On both sides of a drone's camera, thin wires and screw heads lie open on the outer face of a support arm, and a cap must hide and protect them outdoors; at two a drone that is 120,000 a year. The face is a disc of 10.3 mm radius about the pitch axis, the datum, with a tail 15 mm wide that runs back to y 14.4. Heads 3.2 mm wide and 1.3 mm high may stand at (0, ±5), and heads 2.7 mm wide and 1.2 mm high at (12, ±3.6). Wires of 0.23 mm run from the axis to a slot at y 10.6 to 12.8. Two 1.3 mm holes at (−5, ±5) pass through the 1.2 mm thick arm. The cap carries no load but a finger's touch, and should come off for repair.

The cap follows the arm's outline, with a disc of 9.4 mm radius that stands back 0.9 mm from the round edge, so that small errors of position don't show there. It is the same above and below the middle line, so one PC-ABS moulding fits both sides of the camera.

It is 2.5 mm deep. The hollow takes 1.4 mm, just over the tallest screw head, and leaves a 1.1 mm roof. The cap adds to the camera's width, so I make it no deeper than that. The rim is about 1.1 mm wide, which gives double-sided tape a seat all round. Alone, though, a rim of even width would leave the rear screw heads no room: they reach y 12 + 1.35 = 13.35, just where the plain hollow ends, so the pegs' play of 0.05 mm would be enough to set the cap against them. The hollow therefore has a round relief 3.3 mm across at each of (12, ±3.6), to its full depth. That gives the heads 0.3 mm all round and leaves 0.75 mm of rim behind them, and the tape is cut to the same line.

Two 1.2 mm pegs stand 1 mm below the rim. They enter the arm's holes and place the cap, and they end short of the arm's inner face. Tape alone holds it, so it can be peeled off. A 0.5 mm chamfer breaks the outer edge. The mould parts at the rim.

The part in build123d (millimetres):

```python
"""Yoke cover."""

from build123d import *

CUT = Mode.SUBTRACT
ALONG = Plane.YZ  # sketches in (y, z), depths in x
THIN = 1.2
BARREL_R = 10.3
YOKE_WEB = 16.4
YOKE_END = 14.4
YOKE_HALF_H = 7.5
YOKE_SIDE = 20.1


def bore(spots, d, start, end, mode=CUT, plane=Plane.XY):
    with Locations(*[plane.location * Pos(x, y, (start + end) / 2) for x, y in spots]):
        Cylinder(d / 2, abs(end - start), mode=mode)


def keyhole(r, half):
    with BuildSketch(mode=Mode.PRIVATE) as shape:
        Circle(r)
        Rectangle(YOKE_END - YOKE_HALF_H + half, 2 * half, align=(Align.MIN, Align.CENTER))
        fillet(shape.vertices().filter_by_position(Axis.X, 1, r - 1), 6)
    return shape.sketch


rim = YOKE_WEB + THIN
with BuildPart() as cover:
    extrude(ALONG.offset(rim) * keyhole(BARREL_R - 0.9, YOKE_HALF_H), YOKE_SIDE - rim)
    chamfer(cover.faces().sort_by(Axis.X)[-1].edges(), 0.5)
    extrude(ALONG.offset(rim) * keyhole(BARREL_R - 2, YOKE_HALF_H - 1.05), YOKE_SIDE - rim - 1.1, mode=CUT)
    bore([(12, 3.6), (12, -3.6)], 3.3, rim, YOKE_SIDE - 1.1, plane=ALONG)  # room for the rear screw heads
    bore([(-5, 5), (-5, -5)], 1.2, rim - 1, YOKE_SIDE - 0.5, Mode.ADD, ALONG)

result = cover.part
```
